A shaft carries a wearer's finger movement through the wall of a sealed housing into a flooded mechanical hand; three per hand make 90 a year. Distances count from the housing's middle. Bushes of 5 mm bore stand at 0.1 to 3.6 mm on the wet side and at 44 to 47.5 mm in a screwed cap on the dry side. Between them the shaft runs inside a hollow shaft, bored 6.05 mm, from 12.3 to 34.9 mm, whose dry end holds a 6 mm O-ring and a 6 mm bush. A rope drum 8.4 mm wide must be driven on each side of the hollow shaft, and comes off for service. The wet drum waits in its flooded pocket, and the shaft goes in from the dry side, through the O-ring. The torque reaches 3.2 N m before friction, and the sea presses with 3 MPa.

Seawater and a running seal call for stainless 316, turned from cold-drawn bar and ground to 5.97 mm where seal and bush run.

The sizes step up as far as the head, because everything before it passes the O-ring. First comes a 5 mm journal, then a hexagon of 5 mm across flats for the wet drum, then a cone of 20° a side that lifts the seal onto the full diameter without cutting it. A larger head with a 6.5 mm hexagon drives the dry drum. Hexagons carry the torque without screws and let both drums slide off.

The sea pushes this shaft with π/4 × 6² × 3 = 85 N. It also presses the hollow shaft, with the seal and bush in the 12 mm bore round it, against the head and the dry drum. Together these pass up to π/4 × 12² × 3 = 339 N to the cap's bush, with 0.1 mm of end play. Journals at both ends take the tilt from the ropes.

At 3.2 N m the round part sees 77 MPa in shear. The small hexagon sees about 135 MPa. Soft 316, with a proof stress of 205 MPa, yields in shear at about 0.577 × 205 = 118 MPa, so a shaft of soft bar would stay twisted. The bar must be cold-drawn, with a proof stress of at least 450 MPa, which puts the yield in shear at 260 MPa. The small hexagon remains the section to test.

CAD program (build123d, mm):

```python
"""Inner shaft. It runs in the housing's web and in the cap, so it takes the tilt of both rope pulls; its head bears on the cap's bush."""

from math import cos, radians, sin, tan
from build123d import *

ADD = Mode.ADD
CUT = Mode.SUBTRACT
Z = Vector(0, 0, 1)
INNER_D = 6
INNER_SPAN = (0.2, 47.7)
INNER_HEX = 5
INNER_NOSE = 5.55
TIP_HEX = 6.5
TIP_HEAD_D = 7.4
JOURNAL_D = 5
RUN_PLAY = 0.03
SHAFT_EDGE = 0.3
SEAL_LEAD = 20
DRUM_W = 8.4
WET_INNER = 3.7
DRY_INNER = 35.5


def polygon(points, radius=0):
    face = Face(Wire.make_polygon([(*p, 0) for p in points]))
    return face.fillet_2d(radius, face.vertices()) if radius else face


def turned(point, angle):
    a = radians(angle)
    return point[0] * cos(a) - point[1] * sin(a), point[0] * sin(a) + point[1] * cos(a)


def along_z(face, z0, z1, mode=ADD):
    extrude(Plane.XY.offset(z0) * face, z1 - z0, Z, mode=mode)


def lathed(points):
    """Revolves a half section (radius, z) about z."""
    revolve(Plane.XZ * polygon(points), Axis.Z)


def hexagon(across):
    """Two of its flats face x."""
    return polygon([turned((across / 2 / cos(radians(30)), 0), 30 + 60 * k) for k in range(6)])


def seal_lead(nose, d, z):
    """The cone, from z on, that lifts a seal onto a shaft."""
    r = (d - RUN_PLAY) / 2
    return [(nose / 2, z), (r, z + (r - nose / 2) / tan(radians(SEAL_LEAD)))]


def hex_flats(across, z0, z1):
    along_z(Face(Wire.make_circle(across), [hexagon(across).outer_wire()]), z0, z1, CUT)


def inner_profile():
    """Radius and z, from the wet end."""
    (wet, dry), journal, nose, r = INNER_SPAN, (JOURNAL_D - RUN_PLAY) / 2, INNER_NOSE / 2, (INNER_D - RUN_PLAY) / 2
    return [(journal - SHAFT_EDGE, wet), (journal, wet + SHAFT_EDGE), (journal, WET_INNER), (nose, WET_INNER), *seal_lead(INNER_NOSE, INNER_D, WET_INNER + DRUM_W + 0.1),
            (r, DRY_INNER), (TIP_HEAD_D / 2, DRY_INNER), (TIP_HEAD_D / 2, DRY_INNER + DRUM_W), (journal, DRY_INNER + DRUM_W), (journal, dry - SHAFT_EDGE), (journal - SHAFT_EDGE, dry)]


with BuildPart() as part:
    lathed([(0, INNER_SPAN[0]), *inner_profile(), (0, INNER_SPAN[1])])
    hex_flats(INNER_HEX, WET_INNER, WET_INNER + DRUM_W + 0.1)
    hex_flats(TIP_HEX, DRY_INNER, DRY_INNER + DRUM_W)

result = part.part
```
